A cable duct 152 mm wide has a full-height door that opens from either edge. One hand at mid-height pulls an edge with about 20 N, and the snap clips at both ends of that edge must let go together.

Measured from the duct's centre line and its back plane, the clips turn on pins at x ±65, y 268. Each clip is a plug 17.4 wide that reaches to y 283.7 and 62 mm into the door's end, with a tab whose front face lies at y 258 and which takes an M4 screw at x ±48.5, 35 from the end. The clips stand 2 proud of the door, between stops 2124 apart, and need some 6 mm of end play. The front limit is y 286. Behind the door, cable dividers end at y 248.5 near the edges and a brace at y 229 in the middle. Indoors, V-0, 12,000 a year.

Twist decides this door: if it winds up, the near clip opens and the far one stays. A 2 mm open profile has a torsion constant of about 257 × 2³ / 3 = 690 mm⁴. Closing the crowned middle with a belly makes a tube of 2,900 mm², worth 4 × 2,900² × 2 / 214 = 314,000 mm⁴. The belly reaches back to y 233, 4 mm clear of the brace.

One constant section 2114 long suits extrusion, in rigid PVC with a 2 mm wall, 1.5 at the outer hems, sawn to length. That length leaves the 6 mm of end play. The PVC grade needs a V-0 certificate.

Along each edge runs a rail 22 wide, open at the back. It gives the hand an edge to pull, and its 18 mm inside takes the clip's plug. A groove beside the rail gives a floor for the clip screws, where a driver reaches them; four 4.5 holes are drilled in a jig.

The model, in OpenSCAD:

```openscad
// Door.

$fn = 96;
CROWN_FN = 360;
eps = 0.01;

WIDTH = 152;
DEPTH = 572;
DOOR_L = 2114; // with its clips it has 6 of end play between the lugs
DOOR_WALL = 2;
DOOR_BACK = 258;
DOOR_FRONT = DEPTH / 2;
EDGE_W = 22;
EDGE_R = 7;
EDGE_INNER_R = 4;
GROOVE_R = 1.25;
HEM_R = 0.6;
STEP_Y = 269; // the step along each side
STEP = 0.5;
CROWN_X = 43;
CROWN_Y = 279;
CROWN_R = 4;
BELLY_X = [41, 35]; // closes the crown to a tube, so that a hand in the middle works the clips at both ends
BELLY_Y = 233;
BELLY_R = 10;
SCREW_X = 48.5; // in the groove's floor, where a driver reaches it
SCREW_Z = 35;
SCREW_HOLE = 4.5;

function unit(v) = v / norm(v);

function arc(centre, r, from, to, fn = $fn) =
    let (n = max(1, ceil(abs(to - from) * fn / 360)))
    [for (i = [0 : n])
        let (a = from + (to - from) * i / n)
        centre + r * [cos(a), sin(a)]];

// The corner b on the way from a to c, rounded with radius r.
function round_corner(a, b, c, r) =
    r == 0 ? [b] :
    let (
        u = unit(a - b),
        v = unit(c - b),
        half_angle = acos(u * v) / 2,
        centre = b + unit(u + v) * r / sin(half_angle),
        start = b + u * r / tan(half_angle) - centre,
        from = atan2(start.y, start.x),
        sweep = -sign(cross(u, v)) * (180 - 2 * half_angle)
    )
    arc(centre, r, from, from + sweep);

// Radius of an arc from its half chord and its rise.
function arc_radius(x, rise) = (x * x + rise * rise) / (2 * rise);

// Closes a right half, which starts on the centre line, with its mirror image.
module symmetric(half) {
    polygon(concat(half, [for (i = [len(half) - 1 : -1 : 1]) [-half[i].x, half[i].y]]));
}

// A crowned middle that a belly closes to a tube, and on each side a groove and an open edge rail.
module door_profile() {
    outer = WIDTH / 2;
    inner = WIDTH / 2 - EDGE_W;
    floor_y = DOOR_BACK + DOOR_WALL;
    front = DOOR_FRONT - DOOR_WALL;
    corners = [
        [CROWN_X, floor_y, CROWN_R],
        [inner, floor_y, GROOVE_R],
        [inner, DOOR_FRONT, EDGE_INNER_R],
        [outer, DOOR_FRONT, EDGE_R],
        [outer, STEP_Y, 0],
        [outer - STEP, STEP_Y - STEP, 0],
        [outer - STEP, DOOR_BACK, HEM_R],
        [outer - DOOR_WALL, DOOR_BACK, HEM_R],
        [outer - DOOR_WALL, front, EDGE_R - DOOR_WALL],
        [inner + DOOR_WALL, front, EDGE_INNER_R - DOOR_WALL],
        [inner + DOOR_WALL, DOOR_BACK, GROOVE_R + DOOR_WALL],
        [BELLY_X[0], DOOR_BACK, GROOVE_R],
        [BELLY_X[1], BELLY_Y, BELLY_R]
    ];
    last = len(corners) - 1;

    // the crown runs into the groove's floor through a hollow fillet
    crown_arc_r = arc_radius(CROWN_X, CROWN_Y - floor_y);
    crown_centre = [0, CROWN_Y - crown_arc_r];
    fillet_y = floor_y + CROWN_R;
    fillet_x = sqrt(pow(crown_arc_r + CROWN_R, 2) - pow(fillet_y - crown_centre.y, 2));
    touch = atan2(fillet_y - crown_centre.y, fillet_x);

    half = concat(
        arc(crown_centre, crown_arc_r, 90, touch, CROWN_FN),
        arc([fillet_x, fillet_y], CROWN_R, touch - 180, -90),
        [for (i = [1 : last])
            let (
                a = corners[i - 1],
                b = corners[i],
                c = i < last ? corners[i + 1] : [-b.x, b.y]
            )
            each round_corner([a.x, a.y], [b.x, b.y], [c.x, c.y], b[2])]
    );

    top = [BELLY_X[0] - DOOR_WALL + 0.5, floor_y + 0.7];
    low = [BELLY_X[1] - DOOR_WALL + 0.4, BELLY_Y + DOOR_WALL];
    room_arc_r = arc_radius(top.x, CROWN_Y - DOOR_WALL - top.y);
    room_centre = [0, CROWN_Y - DOOR_WALL - room_arc_r];
    room = concat(
        arc(room_centre, room_arc_r, 90, atan2(top.y - room_centre.y, top.x), CROWN_FN),
        round_corner(top, low, [-low.x, low.y], BELLY_R - DOOR_WALL)
    );

    difference() {
        symmetric(half);
        offset(r = DOOR_WALL) offset(delta = -DOOR_WALL) symmetric(room);
    }
}

DOOR_HOLES = [for (way = [1, -1], z = [SCREW_Z, DOOR_L - SCREW_Z]) [way * SCREW_X, z]];

module holes() {
    for (p = DOOR_HOLES)
        translate([p[0], DOOR_BACK, p[1]])
            rotate([90, 0, 0])
                cylinder(d = SCREW_HOLE, h = 4 * DOOR_WALL, center = true);
}

difference() {
    linear_extrude(height = DOOR_L) door_profile();
    holes();
}
```
